- Job: hold a driven wheel's bearings and its gearmotor in line, on the cross beam of a small mobile robot.
- Datum: the axle, with z = 0 at the wheel's inner face and negative z inboard.
- Bearings: two 6000 (10 x 26 x 8) with a 6 mm spacer between, from z = -9 to -31, kept by a 26 mm bore circlip on the wheel side.
- Gearhead: 42 mm body, face at z = -63, 22 mm pilot, four M3 threads on a 35 mm circle at 45°. Its screws go in from the wheel side.
- Coupling: 19.1 mm across, 25.4 mm long, inboard from z = -33.5. It goes in from the motor's side.
- Beam: flat face 27 mm from the axle, 35 mm high. M4 clearance holes 10 mm above and below the axle at z = -19 and -46; holes for 4 mm dowels at axle height, z = -12 and -54.
- Load: 40 N on the wheel at z = +11, 120 N over bumps; 1.1 N·m.
- 4,000 a year, in a dusty hall.

Bearings and gearhead must share one axis, so one piece carries both. A channel does this: a 27 mm leg for the bearings, a 5 mm leg for the gearhead, and a 10 mm base against the beam. All of that lies in one section, so I have it extruded in 6061 and sawn to 35 mm, the beam's height. Only the foot, gearhead seat and holes need machining, and bearing seat and pilot are bored in line.

A 120 N bump at z = +11 puts 120 x 38/14 = 326 N on the outer bearing, only 1.6 MPa over its 26 x 8 mm seat. The 26 mm bore ends in a shoulder at z = -31, and a groove takes the circlip. The 22 mm bore behind it lets the coupling through.

Four 6 mm holes through the thick leg let the M3 screws and their driver reach the gearhead. They leave 1.5 mm to the bearing bore and 0.9 mm to the circlip's groove. The foot has four M4 threads and two reamed dowel holes.

The part in CadQuery (millimetres):

```python
"""Drive mount. A channel: one leg holds the two bearings, the other the gearhead."""

import math
import cadquery as cq

CLEAR = {3: 3.4, 4: 4.5}
DOWEL_D = 4
DOWEL_DEPTH = 6
FOOT_THREAD = 10
DOWEL_FIT = 0.02  # the holes that hold m6 pins are reamed so much under size
LEAD_IN = 0.4
BEARING_D = 26
BEARING_W = 8
SPACER_L = 6
MOUNT_W, MOUNT_TOP, MOUNT_FOOT, MOUNT_BASE_T = 35, 18.5, -27, 10  # its foot faces forward, to the axle beam
MOUNT_FACE, MOUNT_BACK, MOTOR_FACE, MOTOR_FLANGE_T = -6, -33, -63, 5
BEARING_FRONT = MOUNT_FACE - 3
BEARING_BACK = BEARING_FRONT - 2 * BEARING_W - SPACER_L
BORE_GROOVE = (27.2, 1.3)
MOUNT_SCREWS = [(side * 10, z) for z in (-19, -46) for side in (1, -1)]
MOUNT_DOWELS = [(0, -12), (0, -54)]
GEARHEAD_PCD = 35
ACCESS_D = 6
WHEEL_MOTOR = {"gear": 30, "length": 100, "pilot": 22, "screw": 3, "shaft": 8, "reach": 16}


def polar(radius, degrees, about=(0, 0)):
    return (about[0] + radius * math.cos(math.radians(degrees)), about[1] + radius * math.sin(math.radians(degrees)))


def turned(corners):
    """A solid of revolution about Z through corners (r, z)."""
    return cq.Workplane("XZ").polyline(corners).close().revolve(360, (0, 0, 0), (0, 1, 0))


def gearhead_holes():
    return [polar(GEARHEAD_PCD / 2, angle) for angle in (45, 135, 225, 315)]


def mount_section(stock=0):
    """The channel's section, with stock on its foot and on the gearhead's seat."""
    foot, floor, seat, flange = MOUNT_FOOT - stock, MOUNT_FOOT + MOUNT_BASE_T, MOTOR_FACE - stock, MOTOR_FACE + MOTOR_FLANGE_T
    return cq.Workplane("YZ").polyline([
        (foot, MOUNT_FACE), (MOUNT_TOP, MOUNT_FACE), (MOUNT_TOP, MOUNT_BACK), (floor, MOUNT_BACK),
        (floor, flange), (MOUNT_TOP, flange), (MOUNT_TOP, seat), (foot, seat),
    ]).close()


mount = (
    mount_section()
    .extrude(MOUNT_W / 2, both=True)
    .edges("|X and (not <Y) and (not <Z)")
    .fillet(1)
)

seat, groove, pilot = BEARING_D / 2, BORE_GROOVE[0] / 2, WHEEL_MOTOR["pilot"] / 2
mount = mount.cut(turned([
    (0, MOUNT_FACE), (seat + LEAD_IN, MOUNT_FACE), (seat, MOUNT_FACE - LEAD_IN), (seat, BEARING_FRONT + BORE_GROOVE[1]),
    (groove, BEARING_FRONT + BORE_GROOVE[1]), (groove, BEARING_FRONT), (seat, BEARING_FRONT), (seat, BEARING_BACK),
    (pilot, BEARING_BACK), (pilot, MOTOR_FACE), (0, MOTOR_FACE),
]))

# the gearhead's screws go in through these, on the driver
mount = (
    mount.copyWorkplane(cq.Workplane("XY", origin=(0, 0, MOUNT_FACE)))
    .pushPoints(gearhead_holes())
    .cboreHole(CLEAR[3], ACCESS_D, MOUNT_FACE - MOUNT_BACK + 2)
)

for places, d, depth in ((MOUNT_SCREWS, 4, FOOT_THREAD), (MOUNT_DOWELS, DOWEL_D - DOWEL_FIT, DOWEL_DEPTH)):
    holes = cq.Workplane("XZ", origin=(0, MOUNT_FOOT, 0)).pushPoints(places).circle(d / 2).extrude(-depth)
    mount = mount.cut(holes)

result = mount
```
